A robot's last joint turns a tool flange. Between the joint's bearing and that flange sits this part, which also carries the tool's electrical socket. Distances are from the end of the joint's housing, 82 mm across, which must not rub. Its mouth is 75 mm across and holds a shaft seal from 0.5 mm inside, which must not rub either.

- Bearing ring: 52 mm across, face at 1.5 mm; eight M4 threads on a 40 mm circle from 0° for 6 mm of screw; a 3 mm dowel at 22.5°, 2.5 mm out.
- Flange: 82 mm across, at 20 mm. A 61.97 mm spigot 3 mm high, six M3 screws on a 71 mm circle from 0° that reach 6 mm in, and a slot for a 3 mm dowel at 15°.
- Socket: M10 × 0.75, 13 mm long behind a 14 mm flat seat, facing out at 90°, 11 mm along.
- Inside, a harness lies in a loop 52 mm across.
- A 14 mm cable bush with a 16 mm lip toward the bearing.
- Payload 5 kg, peak twist 54 N m. Hosed. 150 a year.

The harness loop decides the inside: a 56 mm bore clears it by 2 mm. That leaves a 4 mm web at the bearing end, where M4 × 10 screws bite 6 mm. Eight at 4 kN hold 96 N m by friction, against the 54 N m peak.

With an 82 mm outside the wall is 13 mm thick, enough for the M3 threads and for nearly the whole length of the socket. The socket's last 1 mm stands in the bore, and clears the loop by 1 mm. The socket sits on a flat cut 1 mm deep. Its thread ends 0.8 mm short of the recess for the flange's spigot, so I keep that recess to 3.2 mm.

The bearing ring centres the part, and its dowel runs in a radial slot. Another dowel is pressed into the outer face to clock the flange.

It is turned from 6061-T6, milled for the slot and the socket's seat, drilled and tapped. Anodising stands up to wet tools and hands. Against the hose, the faces to the bearing ring and to the flange are joined with anaerobic sealant, over an activator, because it hardly cures on anodised faces alone.

The part in build123d (millimetres):

```python
"""Tool ring. z = 0 is the end of the joint's housing and +z points into the joint, so distances toward the flange are negative."""

import math
from collections import namedtuple
from types import SimpleNamespace
from build123d import *

SHOULDER_OFFSET = 148.4  # first axis to the upper arm
WRIST_OFFSET = 110.7  # fourth axis to sixth
LEAD = 0.5  # lead-in chamfer
SEAM = 0.7  # gap between a housing and its output
Thread = namedtuple("Thread", "pitch clear head sink")
THREADS = {2: Thread(0.4, 2.4, 3.8, 4.5), 2.5: Thread(0.45, 2.9, 4.5, 5), 3: Thread(0.5, 3.4, 5.5, 6), 4: Thread(0.7, 4.5, 7, 7.5),
           5: Thread(0.8, 5.5, 8.5, 9.5), 6: Thread(1, 6.6, 10, 11), 8: Thread(1.25, 9, 13, 14)}
Screws = namedtuple("Screws", "size length count pcd start", defaults=(0,))  # a ring of screws


def polar(radius, degrees):
    return radius * math.cos(math.radians(degrees)), radius * math.sin(math.radians(degrees))


def two_sizes(**sizes):
    return [SimpleNamespace(**{name: pair[k] for name, pair in sizes.items()}) for k in (0, 1)]


LARGE, SMALL = two_sizes(
    name=("Large", "Small"),
    joints=((1, 2, 3), (4, 5, 6)),
    # outside
    drum=(130, 82),
    neck_z=(64, 42),
    neck_x=(75, 57),
    top=(148, 94),
    blend=(12, 8),  # drum into neck
    edge=(2.5, 2),  # round the cover's top
    seam_z=(118, 71),  # the cover's slanted seam, on the axis
    seam_tilt=(20, 16),
    cover_wall=(3, 2.5),
    cover_size=(3, 2.5),
    cover_sink=(7, 5),
    cover_post=(8, 6),
    cover_washer=((3.2, 6), (2.7, 4.8)),  # seals the screw's hole
    cover_screws=([(-42.5, 32.5, 45), (-42.5, -32.5, 45), (23, 42.7, 20), (23, -42.7, 20)], [(-35.5, 0, 35), (44, 31, 12), (44, -31, 12)]),  # x, y, length
    lug_z=({45: 98.5, 20: 124.5}, {35: 59, 12: 82}),  # where a post stands, by its screw's length
    cover_bite=({45: 5, 20: 5.5}, {35: 4.5, 12: 4.5}),
    button_at=((44, -27), (42, -19)),
    button_dish=((15, 3.5), (11, 3.5)),
    pip_at=((36, -35), (-20, 0)),
    lamp_at=((32, 25), (24, 18)),
    lamp_pitch=((5.5, 3.5), (4.5, 3)),
    ticks=((8, 4), (5, 3)),  # zero marks beside the seams: length, pitch
    # housing's inside
    room=(120, 74),
    mouth=(115, 75),
    ledge=((20, 30), (15, 22)),
    ledge_bore=(99, 64),
    neck_pilot=(123, 62),
    neck_seat=(6, 0),  # depth of the face that the neck screws go into
    neck_bore=(100, 58),
    neck_screws=(Screws(4, 10, 12, 112), Screws(3, 8, 12, 71)),
    neck_grip=(3.5, 2),
    neck_bite=(6.5, 7),  # of the longest screw that goes into a neck
    dowel=((4, 8), (3, 6)),
    dowel_out=(3.5, 2.5),
    # output bearing and seal
    seal=(7, 5),  # width; it runs on the hardened inner ring and stops on the outer one
    inner_ring=((80, -1.5, 18.5), (52, -1.5, 14)),  # diameter, from, to
    inner_recess=((56, 9.5), (31, 6)),  # for the cup screws' heads: diameter, floor
    outer_ring=((7.5, 19), (5.5, 14.5)),
    outer_pilot=(92, 60),
    roller=((6, 13), (4.5, 9.8)),  # diameter, z
    bearing_load=(36, 19),  # static rating, kN
    output_screws=(Screws(5, 16, 12, 68, 15), Screws(4, 10, 8, 40)),  # at 5 and 4 kN each, which the aluminium bears, their friction holds 300 and 96 N m
    deck=(-9.5, -5.5),  # under the output screws' heads
    deck_hole=(30, 14),
    # strain wave gear
    gear_size=(25, 17),
    gear=(85, 60),
    gear_z=((40.5, 50.5), (31.5, 38)),
    pitch_circle=(63.5, 43.2),
    cup_room=(66, 46),
    cup_boss=((48, 5), (30, 3.5)),
    cup_screws=(Screws(6, 20, 10, 36, 18), Screws(4, 16, 8, 21.5, 22.5)),
    case=(97, 63),
    case_z=(17, 12.5),
    case_screws=(Screws(4, 16, 8, 107), Screws(3, 12, 8, 69)),
    gear_screws=(Screws(4, 35, 12, 75, 15), Screws(3, 25, 8, 54, 22.5)),
    gear_screw_z=(25, 19),
    wave_screws=(Screws(3, 16, 4, 28.5), Screws(2.5, 12, 4, 19.5)),
    tube=((20, 17), (12, 9)),
    tube_body=(21.4, 13.4),  # its end is the stop of the rear bearing's inner ring
    tube_flange=(6.5, 5),  # the cup screws' nut
    tube_end=(19, 11),
    torque=((140, 204), (24, 54)),  # what the gear bears as the mean of a cycle, and at each start and stop, N m
    # frameless motor
    stator=((85, 63), (50, 37)),
    stack=((67.5, 90.5), (49.5, 63.5)),
    winding=(5.5, 4),
    rotor_bore=(51, 30),
    floor=(61, 45),
    front_bearing=((35, 47, 7), (25, 32, 4)),
    front_bearing_z=(53, 40.2),
    spiral_ring=((3, 0.8), (2.2, 0.65)),  # holds that bearing's outer ring against the wave generator's thrust: radial wall, thickness
    spiral_seat=((48.3, 1), (33, 0.8)),  # groove for a light spiral ring in a 47 and a 32 bore: diameter, width
    rear_bearing=((20, 27, 4), (12, 18, 4)),
    shaft_bore=(22, 14),
    lead_slot=((10, 91.5), (7, 64.5)),  # width, floor
    motor_torque=(2.4, 0.42),
    # spring-applied disc brake
    brake=((53, 85, 13), (32, 50, 9)),  # bore, outside, length
    brake_z=(97, 68),
    brake_layers=((1.5, 1.4, 2), (1, 1, 1.2)),  # counter plate, friction disc, armature
    brake_disc=(73, 40.5),
    brake_square=(46, 27.5),  # across the flats by which the rotor shaft drives the disc
    brake_screws=(Screws(3, 8, 3, 79, 80), Screws(2, 6, 3, 45, 80)),
    brake_torque=(2.5, 0.5),  # 250 and 50 N m at the joint: twice what the level arm with its payload asks, and under the gear's momentary 369 and 108
    brake_watts=(7, 5),
    brake_lead_x=(-36, -23),
    plate_bore=(57, 36),
    # encoders and drive board
    rotor_magnet=((33, 41), (21, 27)),  # the brake lifts off over it
    output_magnet=(24.5, 15.5),
    magnet_z=(109, 77.2),
    magnet_top=(111.5, 78.7),
    reader=((10, 37, 28), (6, 24, 22)),  # from x, to x, width
    reader_screws=((32, 10), (20, 8)),
    board_screws=(Screws(3, 5, 4, 90, 45), Screws(2.5, 5, 4, 56, 45)),
    board=(97.4, 62.8),
    board_slot=((16, -13.5, 17.5), (12, -7, 7)),  # width, from y, to y
    board_flat=(41.5, 27.5),
    sockets=(  # mouth x, y, and the way it faces
        dict(neck_power=(34, 8, 0), neck_bus=(40.5, -7, 0), tube_power=(0, 22, 270), tube_bus=(0, -15, 90), motor=(0, -40, 270), brake=(-36, -7, 90), button=(36, -18, 0), encoder=(10, 44, 90)),
        dict(neck_power=(26.5, 3.5, 0), neck_bus=(26, -10.4, 0), tube_pair0=(8.7, 0, 180), tube_pair1=(0, 8.7, 270), tube_pair2=(-8.7, 0, 0), tube_bus=(0, -10.2, 90), motor=(0, -26, 270),
             brake=(-23, -7, 90), button=(15, -12.5, 270), encoder=(0, 28.5, 90))),
    power_plug=(10, 1.5),  # how far a supply or motor plug stands out of its socket
    plug_lift=(1, 0),  # the large sockets hold their cores higher
    drop_x=(53, 35.5),  # where the harness goes down beside the drive to the neck
    button_loop=([(39, -30, 128), (29, -31, 127.5), (20, -30, 127.5), (13, -22, 127.5), (20, -14, 127.5), (34, -8, 128), (45, -7, 126.5), (49, -13, 123.5), (44, -17.8, 121.6)],
                 [(34.5, -19, 80.5), (33, -19, 75), (33, -20, 64), (29.5, -24.5, 57.5), (25, -29, 63), (25, -31, 80), (22.5, -31, 87), (16.5, -29, 89), (15, -22, 88.7)]),  # slack, for laying the cover aside
    motor_lead=(2, 1.3),
    bracket_screws=((-22, 25), (-13, 18)),
    # harness
    eye=((14, 17), (9, 11.4)),  # of the cable bracket: bore, outside. It passes the large joints' XT30 plug, 11.4 across, and the small ones' 2-way plugs, 6.5
    bush_bore=(16, 9),
    loop=(16, 10),  # radius of the slack loop in the neck
    clip=(5.5, 5),  # bore of the P-clip that grips the harness behind that loop
    clip_z=(93.5, 65.7),
    clip_side=(1, -1),
    # V-clamp under the band, which draws an output flange onto the next module's neck ring
    vee=((96, 103), (58, 64)),  # diameter of the lips' root and rim
    vee_tip=(1.4, 1.2),
    clamp_high=(8.4, 6.9),
    clamp_screw=((4, 30), (3, 16)),  # class 12.9, at 5.5 and 3 kN: the faces are drawn together with 35 and 19 kN, hold 400 and 140 N m of torque, and stay shut to 800 and 280 N m of tilt
    clamp_seat=((55, 20, 7.3), (34.8, 9, 5.8)),  # under that screw's head: x, y, diameter
    clamp_angle=(0, 45),  # of the slit: halves, screws and key pass beside the next link
    plug=(86, 50),  # the flange's spigot in the ring
    plug_end=(-11, -10.5),
    key_z=(-7.5, -7),
    hollow=(79, 26),  # inside a plug or hub
    # links
    link_tube=((100, 3), (65, 2.5)),  # the upper arm takes the nearest stock tube
    link_spigot=(30, 20),
)
DOWEL_ANGLE = 15
DOWEL_SLOT = 0.6  # beside a close pilot, a dowel's way is a slot this much longer than wide
BUSH_LIP = 1  # chamfer of an output's hole, in which the cable bush's lip lies
RECESS = 3  # wall of the rim round the bearing ring
PLATE = 3
STANDOFF = 6
BRAKE_GAP = 0.1
CLIP_FACE = (14, 0.3)
BAND = 1.5
VEE_CLEAR = 0.3
CLAMP_CLEAR = 0.5
LINK_BORE = 0.6
TOOL_RING_LENGTH = 20
FLANGE_SCREWS = Screws(3, 20, 6, 71)
TOOL_SOCKET_Z = -11
TOOL_SOCKET_THREAD = (10, 0.75)
TOOL_SOCKET_FACE = 14
TOOL_RECESS = 3.2  # the ring's recess for the flange leaves a wall under the socket's thread
DOWN = (Align.CENTER, Align.CENTER, Align.MAX)
FLIP = Rot(180, 0, 0)
for m, offset in ((LARGE, SHOULDER_OFFSET), (SMALL, WRIST_OFFSET)):
    m.gap = offset - m.neck_z - m.neck_x  # turning seam to the next module's neck
    m.neck = Location(Plane((m.neck_x, 0, m.neck_z), x_dir=(0, 0, 1), z_dir=(1, 0, 0)))
    m.seam = Location((0, 0, m.seam_z), (0, -m.seam_tilt, 0))
    m.boss_top = m.inner_ring[2] + m.cup_boss[1]
    m.wave_z = m.gear_z[0] + 0.3
    m.disc_z = m.brake_z + m.brake_layers[0] + BRAKE_GAP
    m.armature_z = m.disc_z + m.brake_layers[1] + BRAKE_GAP
    m.coil_z = m.armature_z + m.brake_layers[2]
    m.plate_z = m.brake_z + m.brake[2]
    m.rear_z = m.magnet_z - 1 - m.rear_bearing[2]
    m.case_screw_z = m.outer_ring[0] + m.case_screws.size + 0.3
    m.case_dowel = (m.dowel[0], m.dowel[1] + 4)
    m.output_dowel = m.output_screws.start + 180 / m.output_screws.count
    m.link_bore = m.link_tube[0] - 2 * m.link_tube[1] + LINK_BORE
    m.plate_top = m.plate_z + PLATE
    m.board_z = m.plate_top + STANDOFF
    m.clip_seat = Pos(m.case / 2 - CLIP_FACE[1], 0, m.clip_z) * Rot(0, 90, 0)
    m.button_z = m.top - m.button_dish[1]
    m.band = m.drum - 2 * BAND
    m.vee_z = -CLAMP_CLEAR - m.clamp_high / 2  # where flange and ring meet
    m.ring_top = -CLAMP_CLEAR - m.clamp_high - VEE_CLEAR
FLANGE_GRIP = 14
TOOL_SOCKET = Pos(0, SMALL.drum / 2 - 1, TOOL_SOCKET_Z) * Rot(-90, 0, 0)


def section(*corners):
    """Half section of a turned piece, from corners (diameter, z) or (diameter, z, chamfer)."""
    with BuildSketch(Plane.XZ) as sketch:
        Polygon(*[(c[0] / 2, c[1]) for c in corners], align=None)
        for d, z, size in (c for c in corners if len(c) == 3):
            chamfer(sketch.vertices().sort_by_distance((d / 2, z, 0))[0], size)
    return sketch.sketch


def ring(screws, z=0, back=False):
    """Places of a ring of screws on the face at z; back: they go in toward +z."""
    spots = [Pos(*polar(screws.pcd / 2, screws.start + 360 * k / screws.count), z) for k in range(screws.count)]
    return [spot * FLIP for spot in spots] if back else spots


def beside(screws, angle, z=0, back=False):
    """Place of a dowel on a ring's circle."""
    return ring(screws._replace(count=1, start=angle), z, back)


def holes(places, *steps):
    """Holes of steps (diameter, depth), down from each place."""
    with Locations(*places):
        for diameter, depth in steps:
            Cylinder(diameter / 2, depth, align=DOWN, mode=Mode.SUBTRACT)


def tapped(size, bite):
    """Thread and core hole for a screw that goes in by bite."""
    pitch = THREADS[size].pitch
    thread = math.ceil((bite + 1.6 * pitch) * 10) / 10
    return (size, thread), (round(size - pitch, 2), round(thread + 1.7 * pitch, 1))


def dowel_seat(m):
    return m.dowel[0], m.dowel[1] - m.dowel_out + 0.6


def dowel_way(m):
    return m.dowel[0] + 0.02, m.dowel_out + 1


def dowel_slot(screws, angle, z, width, depth):
    """It points at the axis, so that the pilot alone centres the piece and the dowel only clocks it."""
    with BuildPart(mode=Mode.PRIVATE) as slot:
        with BuildSketch():
            SlotCenterToCenter(DOWEL_SLOT, width, rotation=angle)
        extrude(amount=-depth)
    with Locations(*beside(screws, angle, z)):
        add(slot.part, mode=Mode.SUBTRACT)


def nose(m):
    """What every output shares: a hole for the cable bush and a recess on the bearing's inner ring."""
    pilot, face, _ = m.inner_ring
    return [(m.deck_hole, m.deck, LEAD), (m.deck_hole, face, BUSH_LIP), (pilot + 0.02, face), (pilot + 0.02, 0, LEAD), (pilot + 2 * RECESS, 0, 0.3), (pilot + 2 * RECESS, -SEAM)]


def output_holes(m, end=None):
    """With an end, the output is solid down to there and the screws' heads are sunk."""
    face = m.inner_ring[1]
    holes(ring(m.output_screws, face), (THREADS[m.output_screws.size].clear, face - m.deck))
    dowel_slot(m.output_screws, m.output_dowel, face, dowel_way(m)[0], face - m.deck)
    if end:
        holes(ring(m.output_screws, m.deck), (THREADS[m.output_screws.size].sink, m.deck - end))


def hub_body(length, recess, screws, bite, dowel_angle, solid=False):
    m = SMALL
    hollow, floor = m.hollow if solid else m.neck_pilot - 6, recess - length
    revolve(section(*nose(m), (m.drum, -SEAM, LEAD), (m.drum, -length, LEAD), (m.neck_pilot, -length, LEAD), (m.neck_pilot, floor), (hollow, floor), (hollow, m.deck)), Axis.Z)
    output_holes(m, floor if solid else None)
    holes(ring(screws, -length, back=True), *tapped(screws.size, bite))
    holes(beside(screws, dowel_angle, -length, back=True), dowel_seat(m))


with BuildPart() as hub:
    hub_body(TOOL_RING_LENGTH, TOOL_RECESS, FLANGE_SCREWS, FLANGE_SCREWS.length - FLANGE_GRIP, DOWEL_ANGLE)
    holes([TOOL_SOCKET * FLIP], (TOOL_SOCKET_FACE, 5))
    holes([TOOL_SOCKET], (TOOL_SOCKET_THREAD[0], 14))

result = hub.part
```
